- Holds the pilot's radio receiver on one arm of a drone, outside the hub and its power wiring.
- Receiver: 36 × 19 × 9 mm, 10 g, attached by its flat back.
- Datum: the arm's axis, with distances measured from the hub centre. The arm is a level 22 mm tube.
- The hub plates end at 115 mm; the propeller's sweep begins at 272 mm.
- Available clamps fit the tube anywhere along it. Each is 6 mm thick and 37 mm tall, with a flat side face 14 mm from the tube's axis and two M3 screws 30 mm apart, one above the tube and one below.
- The load is only the receiver's weight and the arm's vibration.
- 300 a year.

With 10 g to carry, shape matters more than strength. A flat 2 mm phenolic plate, routed from sheet, bolts upright against the sides of two clamps. Phenolic also doesn't screen the radio as metal would.

The clamps stand at 123 and 153 mm, so the first clears the hub plates by 5 mm. Two clamps hold the plate parallel to the tube.

The plate reaches 38 mm below the arm's axis. The clamps end 18.5 mm down, so the 19 mm receiver fits underneath them on the inner face, tucked below the arm. That lower strip is left solid for it. Two triangular windows lighten the part between the screws and leave a diagonal, and the lower outer corner is cut off.

CAD program (OpenSCAD, mm):

```openscad
// Receiver bracket. Hangs beside a boom (the drone's arm), which lies along x.
//
// x is measured from the hub centre and y upward from the boom's axis. The plate's outer face lies on z = 0, and the boom's axis at z = 16.

$fn = 96;

PLATE = 2;
M3_CLEAR = 3.2;
BOOM_PITCH = 30;
BRACKET_CLAMPS = [123, 153];
BRACKET_DROP = 38;

// The two screws of a clamp at each station along x.
module pairs(stations, pitch) {
    for (x = stations, side = [-1, 1])
        translate([x, side * pitch / 2])
            children();
}

// A convex polygon with round corners.
module rounded(points, radius) {
    offset(r = radius)
        offset(delta = -radius)
            polygon(points);
}

x0 = BRACKET_CLAMPS[0] - 4;
x1 = BRACKET_CLAMPS[1] + 4;
top = BOOM_PITCH / 2 + 4;

module outline() {
    rounded([[x0, top], [x1, top], [x1, -top], [x1 - 8, -BRACKET_DROP], [x0, -BRACKET_DROP]], 3);
}

module windows() {
    rounded([[x0 + 7, 12], [x1 - 10, 12], [x0 + 7, -8]], 2);
    rounded([[x1 - 7, 8], [x1 - 7, -12], [x0 + 10, -12]], 2);
}

linear_extrude(height = PLATE)
    difference() {
        outline();
        windows();
        pairs(BRACKET_CLAMPS, BOOM_PITCH)
            circle(d = M3_CLEAR);
    }
```
